A service bolt 39.7 mm in diameter is pushed by hand through a 20 mm wall to lock a crusher's rotor, or through a 30 mm one to lock its open hood. This part guides the bolt outside the wall and keeps it from creeping out or in. From the wall's outer face, the bolt's 14 mm handle stands at 25 mm when locked and at 115 mm when withdrawn; it hangs down in both places and must be lifted to the left on some machines' sides and to the right on others. When locked, the bolt's tail ends 50 mm outside the wall, while the rotor may push across it with 4.2 kN at 99 mm inside that face. On the rotor's lock, whose handle is lifted to the right as seen from outside, a 12 mm switch bolt enters from above, 18 mm from the wall. Dust and rain reach it; 300 are made a year.

Gravity can do the latching. The handle drops into a notch at either end of a slot, and has to be lifted before the bolt slides.

I start from 60 mm square S355 bar, 140 mm long, which leaves 10 mm round the 40 mm bore. The slot is 18 mm wide for the 14 mm handle, and 104 mm long, so its ends stop the handle at exactly 25 and 115 mm. It is the same from both ends, so turning the block end for end gives the other hand.

The cross load levers about the wall's inner face: 4.2 x 79 / 70 = 4.7 kN at the bolt's tail, which the solid block carries easily. An 18 mm hole in the top lets the switch bolt in with 3 mm to spare all round. It lies 18 mm from one end, and on the rotor's lock that end must go to the wall; the handle then lifts to the right, as it should there. In a block turned for the other hand the hole is 122 mm from the wall, which only the hood's locks allow.

The bar is sawn, then drilled and milled. The bore is finished in line with the wall after welding.

CAD program (build123d, mm):

```python
"""Lock guide. z = 0 is the wall's outer face, z points away from the wall, and y is up. The gate suits either hand. The hole on top takes the rotor lock's switch bolt; the hood locks are oiled through it."""

from build123d import *

BOLT_D = 40
BOLT_THROW = 90
GUIDE_SIDE, GUIDE_END, GATE_W, GATE_CORNER = 60, 25, 18, 8.5  # end: beyond the handle
GUIDE_L = BOLT_THROW + 2 * GUIDE_END
KNOB_STEM = (14, 85)
GATE_FLOOR, GATE_L = -KNOB_STEM[0] / 2, BOLT_THROW + KNOB_STEM[0]
LATCH_OUT = 18
LATCH_HOLE = 18


def box(u0, u1, v0, v1, radius=0):
    return [(u0, v0, radius), (u1, v0, radius), (u1, v1, radius), (u0, v1, radius)]


def centred(w, h, radius=0, at=(0, 0)):
    return box(at[0] - w / 2, at[0] + w / 2, at[1] - h / 2, at[1] + h / 2, radius)


def outline(corners):
    """A face through corners (u, v) or (u, v, radius)."""
    points = [c[:2] for c in corners]
    if sum(a[0] * b[1] - b[0] * a[1] for a, b in zip(points, points[1:] + points[:1])) < 0:
        points.reverse()
    with BuildSketch() as face:
        Polygon(*points, align=None)
        for u, v, *radius in corners:
            if any(radius):
                fillet(face.vertices().sort_by_distance((u, v, 0))[0], radius[0])
    return face.sketch


def plate(shape, thickness, holes=(), windows=()):
    """A flat plate on z = 0, with round holes (u, v, d) and windows."""
    face = outline(shape) if isinstance(shape, list) else shape
    openings = [outline(w) for w in windows]
    with BuildPart() as piece:
        with BuildSketch():
            add(face)
            for opening in openings:
                add(opening, mode=Mode.SUBTRACT)
            for u, v, d in holes:
                with Locations((u, v)):
                    Circle(d / 2, mode=Mode.SUBTRACT)
        extrude(amount=thickness)
    return piece.part


def gate():
    """The handle's way in (y, z): along the guide, and down into a notch at each end."""
    half, out, r = GATE_W / 2, -GUIDE_SIDE, GATE_CORNER
    near, far = (GUIDE_L - GATE_L) / 2, (GUIDE_L + GATE_L) / 2
    return [(out, near), (half, near, r), (half, far, r), (out, far), (out, far - GATE_W), (-half, far - GATE_W), (-half, near + GATE_W), (out, near + GATE_W)]


block, way = plate(centred(GUIDE_SIDE, GUIDE_SIDE), GUIDE_L, [(0, 0, BOLT_D)]), outline(gate())
with BuildPart() as piece:
    add(block)
    with BuildSketch(Plane.YZ.offset(GATE_FLOOR)):
        add(way)
    extrude(amount=GUIDE_SIDE, mode=Mode.SUBTRACT)
    with Locations(Plane((0, GUIDE_SIDE / 2, LATCH_OUT), z_dir=(0, 1, 0))):
        Hole(LATCH_HOLE / 2, GUIDE_SIDE / 2)

result = piece.part
```
